- Carries the upper hook of a scale's main spring and moves it up or down when the zero screw turns.
- Datum: the nut's top face with nothing tared, on the screw's axis.
- Screw: M3 × 0.5, vertical, hung from a knob that rests on top of the frame and is held down only by the spring, tip 10 mm below the datum. A lock nut on it has its upper face 4.8 mm below.
- Spring: 1.6 mm hook wire, centred 23.6 mm below on the same axis, pulling down with up to 70 N.
- Frame: a flat roof 7.9 mm above. A 1.5 mm rear wall has its inner face 33 mm behind the axis, with a vertical slot 6.6 mm wide.
- Travel: 3.5 mm up and 1.5 mm down, with a firm stop at each end.
- Fingers may force the screw with 0.25 N m.
- Yearly need: 50,000.

The screw's tip hangs where a straight hanger would go, yet the spring must pull on the screw's axis. I fold 2 mm galvanised strip into a C round the tip, with the hook lug below it in line with the thread. The C's back stands 10 mm off the axis, so 70 N bends the 10 mm wide strip to 70 × 10/6.67 = 105 MPa.

A 6 mm tongue runs back into the wall slot and stops rotation. At 0.25 N m it sees about 7.5 N.

Two ears stand 4.4 mm above the top face and meet the roof after 3.5 mm of rise. A drawn collar lengthens the thread to 3.3 mm, and its lower end meets the lock nut after 1.5 mm of fall. A progressive die makes it all, tapping included.

The part in FreeCAD (millimetres):

```python
"""Spring nut. Origin on its top face, 6.5 mm in front of the screw's axis; y points back to the slotted wall, z up."""

import FreeCAD as App
import Part
from FreeCAD import Vector

SKIN = 0.6
TOP_Z = 170
ROOF = TOP_Z - SKIN
M3 = 3
M3_COLLAR = (M3, 1.3)
KNOB_Y = 6.5
TARE = (-1.5, 3.5)
NUT_T, NUT_W, NUT_Z, NUT_H, NUT_REACH, TONGUE_W = 2, 10, 160, 17, 10, 6
PLATE = 1.5
WALL_Y = 41
LUG_R, LUG_ROOT, LUG_H, LUG_HOLE = 3.6, 4, 7, 3  # the lug that the spring is hooked in, from its bend


def rounded(corners):
    """A face with square corners, each given as its point and its radius; the first one is sharp."""
    points = [Vector(*point) for point, _ in corners]
    edges, last = [], points[0]
    for i in range(1, len(points)):
        p, r = points[i], corners[i][1]
        start = p + (points[i - 1] - p).normalize() * r
        end = p + (points[(i + 1) % len(points)] - p).normalize() * r
        edges.append(Part.makeLine(last, start))
        if r:
            centre = start + end - p
            middle = centre + (p - centre).normalize() * r
            edges.append(Part.Arc(start, middle, end).toShape())
        last = end
    edges.append(Part.makeLine(last, points[0]))
    return Part.Face(Part.Wire(edges))


def lug(t):
    """The round end of a lug that hangs from z = 0, in the plane y = 0, with its hole for the spring's hook."""
    left, right = Vector(-LUG_R, -t / 2, -LUG_H), Vector(LUG_R, -t / 2, -LUG_H)
    root_left, root_right = Vector(-LUG_R, -t / 2, -LUG_ROOT), Vector(LUG_R, -t / 2, -LUG_ROOT)
    outline = Part.Wire([
        Part.makeLine(root_left, left),
        Part.Arc(left, Vector(0, -t / 2, -LUG_H - LUG_R), right).toShape(),
        Part.makeLine(right, root_right),
        Part.makeLine(root_right, root_left),
    ])
    hole = Part.makeCylinder(LUG_HOLE / 2, t, Vector(0, -t / 2, -LUG_H), Vector(0, 1, 0))
    return Part.Face(outline).extrude(Vector(0, t, 0)).cut(hole)


# The tongue keeps it from turning, the ears stop it under the frame's roof
top, low, y = -NUT_T / 2, NUT_T / 2 - NUT_H, KNOB_Y - NUT_REACH
ear, high = NUT_W / 2 + 1.5 * NUT_T, ROOF - PLATE - NUT_Z - TARE[1]
inside, outside = NUT_T, 2 * NUT_T  # radii of the folds: inside, outside
half = NUT_T / 2

x = -NUT_W / 2
clip = rounded([
    ((x, KNOB_Y, top + half), 0),
    ((x, y - half, top + half), outside),
    ((x, y - half, low - half), outside),
    ((x, KNOB_Y - half, low - half), inside),
    ((x, KNOB_Y - half, low - LUG_ROOT), 0),
    ((x, KNOB_Y + half, low - LUG_ROOT), 0),
    ((x, KNOB_Y + half, low + half), outside),
    ((x, y + half, low + half), inside),
    ((x, y + half, top - half), inside),
    ((x, KNOB_Y, top - half), 0),
]).extrude(Vector(NUT_W, 0, 0))

front = KNOB_Y - NUT_W / 2
ears = rounded([
    ((-ear - half, front, high), 0),
    ((-ear - half, front, top - half), outside),
    ((ear + half, front, top - half), outside),
    ((ear + half, front, high), 0),
    ((ear - half, front, high), 0),
    ((ear - half, front, top + half), inside),
    ((-ear + half, front, top + half), inside),
    ((-ear + half, front, high), 0),
]).extrude(Vector(0, NUT_W, 0))

tongue = rounded([
    ((-TONGUE_W / 2, KNOB_Y, -NUT_T), 0),
    ((-TONGUE_W / 2, WALL_Y + 0.5, -NUT_T), 0.5),
    ((TONGUE_W / 2, WALL_Y + 0.5, -NUT_T), 0.5),
    ((TONGUE_W / 2, KNOB_Y, -NUT_T), 0),
]).extrude(Vector(0, 0, NUT_T))

# The extruded collar and the hole through it
d, h = M3_COLLAR
foot = Vector(0, KNOB_Y, -NUT_T - h)
collar = Part.makeCylinder((d + NUT_T) / 2, h, foot)
hole = Part.makeCylinder(d / 2, h + NUT_T, foot)

hook = lug(NUT_T).translated(Vector(0, KNOB_Y, low))
result = clip.multiFuse([hook, ears, tongue, collar]).cut(hole).removeSplitter()
Part.show(result)
```
